Two upright boards form the flanks of a hollow column in a bookcase cabinet, and this part keeps them parallel at mid-height. Their facing sides are 82 mm apart. The shelf load comes down one board, and the long glued stile passes most of the other board's share across, so the part carries little of it.

Take the boards' common front edge as datum. Both have 8 mm dowel holes, 12 mm deep, at 165 and 229 mm behind it. The shallower board ends at 287 mm. A stile, 118 mm wide with upright grain, is glued across both front edges and closes the column there.

The boards are solid wood with upright grain. They grow and shrink in depth by about 0.25% for each 1% of moisture, and the stile does the same across its width. Moisture runs from 8 to 12%. The joints are glued for good. Make 1600 a year.

Wood movement decides this part. I cut it from 25 mm pine panel with the grain running front to back. Its 82 mm width then lies across the grain and swells at the same rate as the stile, so neither forces the column apart.

In depth the boards move and the spacer doesn't. The dowels are only 64 mm apart, so the difference between them is 64 x 0.25% = 0.16 mm for each 1% of moisture, which the glued joints can stand. The spacer is 283 mm long and stops 2 mm short of the front and rear edges, so that boards that have dried out don't leave it pressing on the stile.

The 25 mm thickness leaves 8.5 mm of wood on each side of an 8 mm dowel hole. The holes are 20 mm deep. Sawing and a drilling jig are all it needs.

The part in CadQuery (millimetres):

```python
"""Column spacer."""

import cadquery as cq

DEPTH = 310
THICK = 25
BOARD = 18
STILE_W = 118
BACK_T = 3
LOOSE_PLAY = 2  # the spacer stops short by this at front and rear
DOWEL_D = 8
DOWEL_EDGE = 20
PITCH = 32
FIRST = 37
SPACER_DOWEL_Y = (FIRST + 4 * PITCH, FIRST + 6 * PITCH)  # close together, so that the sides can swell
BACK_HEAD_H = 2
OUTER_D = DEPTH - BOARD
PANEL_D = OUTER_D - BACK_T - BACK_HEAD_H
SPACER_W = STILE_W - 2 * BOARD


def end_dowels(ys, length):
    """Dowel holes in both ends, as solids to cut."""
    left, right = (
        cq.Workplane("YZ", origin=(s * length / 2, 0, 0))
        .pushPoints([(y, 0) for y in ys])
        .circle(DOWEL_D / 2)
        .extrude(-s * DOWEL_EDGE)
        for s in (-1, 1)
    )
    return left.union(right)


spacer = (
    cq.Workplane("XY", origin=(0, PANEL_D / 2, 0))
    .box(SPACER_W, PANEL_D - 2 * LOOSE_PLAY, THICK)
    .cut(end_dowels(SPACER_DOWEL_Y, SPACER_W))
)

result = spacer
```
